- Job: the bone between knuckle and middle joint of a powered prosthetic little finger. 150 a year.
- Datum: knuckle axis at the drive's mid-plane; x to the fingertip, y to the thumb, z to the palm.
- Knuckle: a 2.94 mm pin turns with the segment. Bearing faces stand at y = ±5.1, on the housing's two cheeks, which start at y = ±5.5 and reach forward to x = 6.7.
- Drive: a hub 10.5 mm across and 4 mm wide, centred on y = 0, inside a wheel of 9.15 mm radius. Four 2 x 8 mm dowels at 3.5 mm radius bring up to 1.8 N m.
- Middle joint: parallel axis at x = 29, also on a 2.94 mm pin. The next segment's tongue fills y = -1.8 to 4.0 and bends 16 to 86 degrees. It has 5 mm radius, plus a boss of 2.9 mm radius that stands 5.1 mm off the axis, 62 degrees to the palm from the tongue's length.
- A flat link at y = 4.05 to 5.05 crosses from the back of the knuckle to the palm side of the middle joint.
- Opening stop: a wall at x = 6.7 to 9.2, topped at z = -6.6.
- The glove leaves 14.6 mm across and 21 mm in depth.

The part is a small bone full of slots at 150 a year, so I sinter it in PA12 and finish only the holes.

A 4.5 mm slot of 9.45 mm radius takes wheel and hub with 0.25 mm of play a side. At slip each dowel carries 1.8 / (4 x 0.0035) = 129 N. It bears on 3.5 mm of nylon, 18 MPa, which PA12 stands. Dowel holes are 1.95 mm and pin holes 2.85 mm, so both grip.

At the knuckle the body is cut back to y = 3.75, leaving the link its lane. A 1.65 mm slot carries that lane through from back to palm side. The far end forks round the tongue, with cheeks about 2 mm thick and a flat where the pin is secured.

The back lies 6.3 mm below the axis, so it meets the stop wall about 2 degrees past open. Between the joints an oval, 9 mm wide and up to 19.5 mm deep, swells out of the body's back and palm side and fills the glove like flesh.

The model, in CadQuery:

```python
"""Little first segment."""

import cadquery as cq

FINGER_SHIFT = 1  # a finger's middle lies beside its worm, on the link's side
SEGMENTS = {"long": (36, 23, 14, 13), "short": (29, 19, 10, 12)}
MODULE = 0.6
TEETH = 28
WHEEL_WIDTH = 4
WHEEL_R = MODULE * TEETH / 2
WHEEL_OUTER_R = WHEEL_R + 1.25 * MODULE
END_WALL = (6.7, 9.2)
WHEEL_PINS = (3.5, 4)  # dowels from the hub to the digit: their radius and number
PIN_GRIP = 2.85
PRINT_PLAY = 0.25
BUSH_FLANGE = (6, 0.4)
DOWEL_NYLON = 1.95
FORK_Y, WHEEL_SLOT, HUB_R, WHEEL_ROOM = (-4.85, 3.75), WHEEL_WIDTH / 2 + PRINT_PLAY, 5.8, WHEEL_OUTER_R + 0.3
SEGMENT_Y, SEGMENT_Z, SEGMENT_CORNER, JOINT_R = (-4.1, 7.3), (-6.3, 6.5), 4.5, 4.6
FLESH_WIDTH, FLESH_ROWS = 9, [(12.5, 6, 6), (14.5, 10, 6.2), (17, 11.6, 6.6), (-10, 11.4, 8.1), (-5, 10.5, 5), (-2, 6, 3)]
TONGUE_Y, TONGUE_R, LINK_SLOT = (-1.4, 3.6), 5, (FORK_Y[1], 5.4)
JOINT_STOP = 110  # the outer segment meets the first one's shoulder


def side(y):
    """A workplane in a digit's side view; extrusions from it run toward -Y."""
    return cq.Workplane("XZ", origin=(0, y, 0))


def block(x, y, z):
    """A box from its three spans."""
    return cq.Workplane("XY").box(x[1] - x[0], y[1] - y[0], z[1] - z[0], centered=False).translate((x[0], y[0], z[0]))


size = "short"

length, (back, front) = SEGMENTS[size][0], SEGMENT_Z
width = SEGMENT_Y[1] - FORK_Y[0]

segment = (
    side(SEGMENT_Y[1])
    .polyline([(0.9, 0.06 - HUB_R), (END_WALL[1], back), (length - 9, back), (length + 1.1, 0.15 - JOINT_R), (length + 0.9, JOINT_R - 0.1), (length - 9, front), (4, front), (0, HUB_R)])
    .close()
    .extrude(width)
    .union(side(SEGMENT_Y[1]).circle(HUB_R).extrude(width))
    .union(side(SEGMENT_Y[1]).center(length, 0).circle(JOINT_R).extrude(width))
)

# rounded to lie in the glove
glove = (
    cq.Workplane("YZ", origin=(-HUB_R, (FORK_Y[0] - 0.6 + SEGMENT_Y[1] + 0.2) / 2, (back + front) / 2))
    .rect(width + 0.8, front - back + 0.2)
    .extrude(length + 2 * HUB_R)
    .edges("|X")
    .fillet(SEGMENT_CORNER)
)
segment = segment.intersect(glove)

flesh = [
    cq.Wire.makeEllipse(
        FLESH_WIDTH / 2,
        (high + deep) / 2,
        cq.Vector(at % length, FINGER_SHIFT, (high - deep) / 2),
        cq.Vector(1, 0, 0),
        cq.Vector(0, 1, 0),
    )
    for at, deep, high in FLESH_ROWS
]
segment = segment.union(cq.Workplane(obj=cq.Solid.makeLoft(flesh, True)))

segment = segment.cut(block((length - 7, length + 7), (FORK_Y[0], SEGMENT_Y[0]), (-9, 9)))  # flat for the clip
segment = segment.cut(block((-HUB_R, 7.8), (FORK_Y[1], SEGMENT_Y[1]), (-9, 9)))  # room for the cheek and the link's eye
segment = segment.cut(side(WHEEL_SLOT).circle(WHEEL_ROOM).extrude(2 * WHEEL_SLOT))

# the link crosses from the back to the palm side
segment = segment.cut(
    side(LINK_SLOT[1])
    .polyline([(0, -7.2), (length, 1.2), (length, 9), (length - 6, 9), (length - 12, 5), (0, -0.2)])
    .close()
    .extrude(LINK_SLOT[1] - LINK_SLOT[0])
)

# the fork for the outer segment's crank, as that swings
fork = side(LINK_SLOT[1]).center(length, 0)
fork_depth = LINK_SLOT[1] - TONGUE_Y[0] + BUSH_FLANGE[1] + 0.1
segment = (
    segment.cut(fork.circle(TONGUE_R + 0.5).extrude(fork_depth))
    .cut(block((length, length + 12), (LINK_SLOT[1] - fork_depth, LINK_SLOT[1]), (-9, 9)))
    .cut(
        side(LINK_SLOT[1])
        .center(length, 0)
        .transformed(rotate=(0, 0, JOINT_STOP))
        .rect(16, 7, centered=False)
        .extrude(fork_depth)
    )
)

# the shoulder that stops it
segment = segment.cut(
    side(SEGMENT_Y[1])
    .center(length, 0)
    .transformed(rotate=(0, 0, JOINT_STOP))
    .moveTo(JOINT_R + 0.8, 0)
    .rect(16, 6, centered=False)
    .extrude(width)
)

pin_radius, pin_count = WHEEL_PINS
segment = segment.cut(
    side(SEGMENT_Y[1]).pushPoints([(0, 0), (length, 0)]).circle(PIN_GRIP / 2).extrude(width)
).cut(
    side(SEGMENT_Y[1])
    .polarArray(pin_radius, 180 / pin_count, 360, pin_count)
    .circle(DOWEL_NYLON / 2)
    .extrude(width)
)

result = segment
```
